The ram of a stacker pushes a crosshead up under this part, which lifts the moving mast and ties its two rails together. Chain forces stay within the crosshead.

Datum is the ram's axis. The rails are channels, 115 mm deep, from 98 mm ahead of the axis to 17 mm behind it, and lie between 185 and 235 mm out on each side. The crosshead has two M12 threads 44 mm apart across the truck, 24 mm deep. On the same cross line, chain keepers hang from M8 screws 56 and 82 mm out on each side.

When lowered, lifting eyes on the fixed mast end 38 mm ahead of the axis, between 283 and 295 mm out, and covers start 79 mm behind it. Normally the part lifts about 100 kg. If the mast jams, the ram pushes with 37 kN. 200 are needed a year.

The jam sizes this part, not the daily lift. With 37 kN in the middle of a 370 mm span, the moment is 3.4 kN m. A plate 173 mm deep and 25 mm thick then sees about 190 MPa, which S355 stands. An M12 x 45 screw then reaches 20 mm into the crosshead.

The outline is laser-cut in one piece. It fills the space between the rails and wraps round their rear and part of their outer faces, with 0.3 mm of play at the sides for welding. The seams on three sides hold the rails square to each other.

Beyond the rails its wings reach 295 mm out. They start 33 mm ahead of the ram's axis, which clears the lifting eyes by 5 mm, and the rear edge stops 4 mm before the covers. Two 13.5 mm and four 9 mm holes take the screws.

The model, in FreeCAD:

```python
"""Mast cap.

x runs to the rear, y across from the middle, z up from the underside. The ram's axis is at x = 183.
"""

import FreeCAD as App
import Part
from FreeCAD import Vector

RAIL_D = 115
RAIL_W = 50
MAST_X, OUTER_Y, INNER_Y = 85, 295, 235  # front of the rails, and their outer faces
MAST_BACK = MAST_X + RAIL_D
CAP_T = 25
CAP_FRONT = 150
CAP_BACK = 258
RAM_X = 183
CAP_SCREW_Y = 22
KEEPER_Y = 69
KEEPER_SCREWS = 26
CLEAR = {3: 3.4, 4: 4.5, 5: 5.5, 6: 6.6, 8: 9, 10: 11, 12: 13.5, 16: 17.5}  # ISO 273 medium
SIDES = (-1, 1)
KEEPER_HOLES = [(RAM_X, s * KEEPER_Y + k * KEEPER_SCREWS / 2) for s in SIDES for k in SIDES]


def both_sides(half):
    """An outline from its half at v > 0."""
    return [*half, *((c[0], -c[1], *c[2:]) for c in reversed(half))]


def plate(corners, thickness):
    """A plate through corners (u, v), rounded where a radius follows."""
    points = [Vector(c[0], c[1], 0) for c in corners]
    shape = Part.Face(Part.makePolygon(points + points[:1])).extrude(Vector(0, 0, thickness))
    for c in corners:
        if len(c) > 2:
            middle = Vector(c[0], c[1], thickness / 2)
            edges = [e for e in shape.Edges if (e.CenterOfMass - middle).Length < 0.001]
            shape = shape.makeFillet(c[2], edges)
    return shape


def holes(d, centres, depth):
    return [Part.makeCylinder(d / 2, depth, Vector(u, v, 0)) for u, v in centres]


inner = INNER_Y - RAIL_W
cap = plate(both_sides([
    (MAST_X, inner - 0.3),
    (MAST_BACK, inner - 0.3),
    (MAST_BACK, INNER_Y + 0.3),
    (CAP_FRONT, INNER_Y + 0.3),
    (CAP_FRONT, OUTER_Y, 6),
    (CAP_BACK, OUTER_Y, 6),
]), CAP_T)
cap = cap.cut(holes(CLEAR[8], KEEPER_HOLES, CAP_T))
cap = cap.cut(holes(CLEAR[12], [(RAM_X, s * CAP_SCREW_Y) for s in SIDES], CAP_T))

result = cap
Part.show(result)
```
